Liquid has to get from a valve beside a drone's atomizer motor onto the spinning disc below it, close to the hub, so that the disc spreads it evenly.

Datum: the motor's output face, z up, on its axis.
- Valve: a push-in collet for 8 mm tube, facing down, 42 mm from the axis. Its mouth is at z 86 and it is 10 mm deep. It is the only support.
- Motor can: 59 mm across, above z 0.
- A shroud under the motor has a slot about 10 mm wide for the tube.
- Disc: floor at z −31. Its hub is 7 mm in radius; ribs start at a radius of 22 mm and reach z −27.5.
- Flow: 9 l/min of pesticide or liquid fertiliser.
- It must not bend when wiped or knocked.
- 80,000 a year.

Held at one end only, the tube must be stiff, and it is wet with chemicals all season. Stainless 316 with a 0.8 mm wall suits both. The 6.4 mm bore passes 9 l/min at 4.7 m/s.

One bend does the job. The tube runs 105 mm straight down from the bottom of the collet to the corner at z −9, clear of the can, then turns 65° inward on a 16 mm radius. The second leg is 29 mm from the corner and ends 16 mm from the axis. Liquid therefore strikes the hub and runs onto the floor inside the ribs, and every rib gets its share.

The lowest point of the tip is at about z −25, which clears the turning ribs by 2.6 mm. The hub is 7 mm away.

With one bend in one plane, the tube is simply turned in the collet until it points at the axis. This is done before the valve is mounted, as the shroud's skirt reaches down to z −24 and would bar the tip's way. Valve and tube then slide in together from the side, through the shroud's slot.

A push-in collet's teeth skid on smooth, hard stainless, and a tube that slides down 4.8 mm touches the turning ribs, which start 4.6 mm further out than its lowest point. So a groove 0.3 mm deep and 1.5 mm wide runs round the upper end, its middle 5 mm from the tip, and the teeth close in it. Even if the tube slides by the groove's whole width, it has 3.3 mm left to the ribs. The end above the groove stays smooth for the collet's seal. The groove leaves 0.5 mm of wall and 59% of the tube's bending strength, but it lies halfway up the collet, where a knock bends the tube little more than half as hard as at the mouth.

The valve's designer is asked for a collet whose teeth close 5 mm above its mouth, with the seal above them. A tug on the tube, before the valve is mounted, shows that the teeth are in the groove.

The model, in OpenSCAD:

```openscad
// Feed tube. The origin is its corner, 42 mm from the motor's axis and 9 mm below the output face; z is up, and x points away from the axis.

$fn = 192;
eps = 0.01;

MOUNT_BOTTOM = 36;
CAN_H = 46;
SHIELD_T = 5;
STALK_LONG = 149;
VALVE = [30, 30, 44];
VALVE_Z = -128;
FEED_D = 8;
FEED_WALL = 0.8;
FEED_R = 16;
FEED_ANGLE = 65;
FEED_KNEE = -9;
FEED_TIP = 29;
ATOMIZER_Z = -MOUNT_BOTTOM - STALK_LONG - CAN_H - SHIELD_T;
FEED_LONG = VALVE_Z - VALVE[2] / 2 + 10 - ATOMIZER_Z - FEED_KNEE;
// From the upper end to the groove's middle; its width and depth
GROOVE_DOWN = 5;
GROOVE_W = 1.5;
GROOVE_DEEP = 0.3;

// From the corner to either end of the bend
BEND_START = FEED_R * tan(FEED_ANGLE / 2);

// A bent rod along the tube's centre line, longer by extra at both ends.
module bent_rod(d, extra = 0) {
    translate([0, 0, BEND_START - eps])
        cylinder(d = d, h = FEED_LONG - BEND_START + eps + extra);

    translate([-FEED_R, 0, BEND_START])
        rotate([-90, 0, 0])
            rotate_extrude(angle = FEED_ANGLE)
                translate([FEED_R, 0])
                    circle(d = d);

    rotate([0, FEED_ANGLE, 0])
        translate([0, 0, -FEED_TIP - extra])
            cylinder(d = d, h = FEED_TIP - BEND_START + eps + extra);
}

module bent_tube(d, wall) {
    difference() {
        bent_rod(d);
        bent_rod(d - 2 * wall, extra = 1);
    }
}

module groove() {
    difference() {
        cylinder(r = FEED_D / 2 + 1, h = GROOVE_W, center = true);
        cylinder(r = FEED_D / 2 - GROOVE_DEEP, h = GROOVE_W + 2 * eps, center = true);
    }
}

difference() {
    bent_tube(FEED_D, FEED_WALL);
    // The collet's teeth close in this groove.
    translate([0, 0, FEED_LONG - GROOVE_DOWN])
        groove();
}
```
